Eight flooded thrusters each need a shaft that joins the motor's rotor to the propeller. Datum: the propeller's mid-plane, positive toward its nut.

- Two plain polymer bushes, bore 6.02 mm, with 12 mm flanges whose outer faces lie at -16 and -49.
- A set collar, 6 mm bore and 8 long, from -57.15 to -49.15, takes the thrust toward the nut.
- The rotor's aluminium cap, bore 6.0 mm, is pressed on from the propeller's end and sits from -14.35 to -7.
- Propeller hub: from -7 to 7, bore 6 mm with flats 5.1 apart.
- A 1 mm washer and an M5 dome nut with 8 mm of thread depth hold the propeller.
- 0.5 N m peak, 36 N thrust both ways, 3,300 rpm.
- Salt water, no other lubricant.
- 960 a year.

Salt water is the only lubricant, so the shaft is 316 stainless, turned and passivated. The journal is 5.96 mm, which leaves 0.06 mm in the bushes for a film of water.

A shoulder 12 mm across and 1.5 mm thick does two things. It stops the rotor cap at -14.35, and it runs on the bush's flange with 0.15 mm of play. There 36 N on about 75 mm² is 0.5 MPa.

The cap's seat is 6.03 mm, a press of 0.03 mm. Beyond it the shaft drops to 5.9 mm so that the propeller slides on. Two milled flats, 5 mm apart, drive the hub. Taken as a 5 mm round, that section sees 500 / 24.5 = 20 MPa at peak torque.

The M5 thread starts behind a 3.8 mm relief inside the hub, so the nut clamps before the thread runs out. The tip at 14.5 stays short of the dome.

The model, in build123d:

```python
"""Shaft. The rotor cap's seat is knurled."""

from build123d import *

HUB_L = 14.0
TUBE_TOP = -17.0
BUSH_FLANGE_T = 1.0
SHAFT_D, JOURNAL_D, SHAFT_FOOT, SHAFT_TIP, END_PLAY = 6.0, 5.96, -58.0, 14.5, 0.15
SHOULDER_D, SHOULDER_T, CAP_SEAT_D, PROP_SEAT_D, SHAFT_FLAT = 12.0, 1.5, 6.03, 5.9, 2.5
SHOULDER_Z = TUBE_TOP + BUSH_FLANGE_T + END_PLAY
ROTOR_CAP_Z = SHOULDER_Z + SHOULDER_T
THREAD_Z, RELIEF_D, RELIEF_W = 5.0, 3.8, 1.6
UP = (Align.CENTER, Align.CENTER, Align.MIN)


def outline(corners):
    """A polygon through corners (x, y) or (x, y, radius)."""
    if sum(a[0] * b[1] - b[0] * a[1] for a, b in zip(corners, corners[1:] + corners[:1])) < 0:
        corners = corners[::-1]
    with BuildSketch(mode=Mode.PRIVATE) as sketch:
        Polygon(*[c[:2] for c in corners], align=None)
        for x, y, *radius in corners:
            if radius and radius[0]:
                fillet(sketch.vertices().sort_by_distance((x, y, 0))[0], radius[0])
    return sketch.sketch


def turned(corners):
    """Revolves (radius, z) corners about z in the part being built."""
    revolve(Plane.XZ * outline(corners), Axis.Z)


SHAFT_PROFILE = [(0, SHAFT_FOOT), (JOURNAL_D / 2 - 0.4, SHAFT_FOOT), (JOURNAL_D / 2, SHAFT_FOOT + 0.4), (JOURNAL_D / 2, SHOULDER_Z), (SHOULDER_D / 2, SHOULDER_Z),
                 (SHOULDER_D / 2, ROTOR_CAP_Z),
                 (CAP_SEAT_D / 2, ROTOR_CAP_Z), (CAP_SEAT_D / 2, -HUB_L / 2 - 0.8), (PROP_SEAT_D / 2, -HUB_L / 2 - 0.3),
                 (PROP_SEAT_D / 2, THREAD_Z - 0.45), (2.5, THREAD_Z),
                 (RELIEF_D / 2, THREAD_Z), (RELIEF_D / 2, THREAD_Z + RELIEF_W), (2.5, THREAD_Z + RELIEF_W), (2.5, SHAFT_TIP - 0.6), (1.9, SHAFT_TIP), (0, SHAFT_TIP)]

with BuildPart() as part:
    turned(SHAFT_PROFILE)
    with Locations(*[(side * (SHAFT_FLAT + 1), 0, -HUB_L / 2 - 0.3) for side in (1, -1)]):
        Box(2, SHAFT_D + 1, HUB_L, align=UP, mode=Mode.SUBTRACT)

result = part.part
```
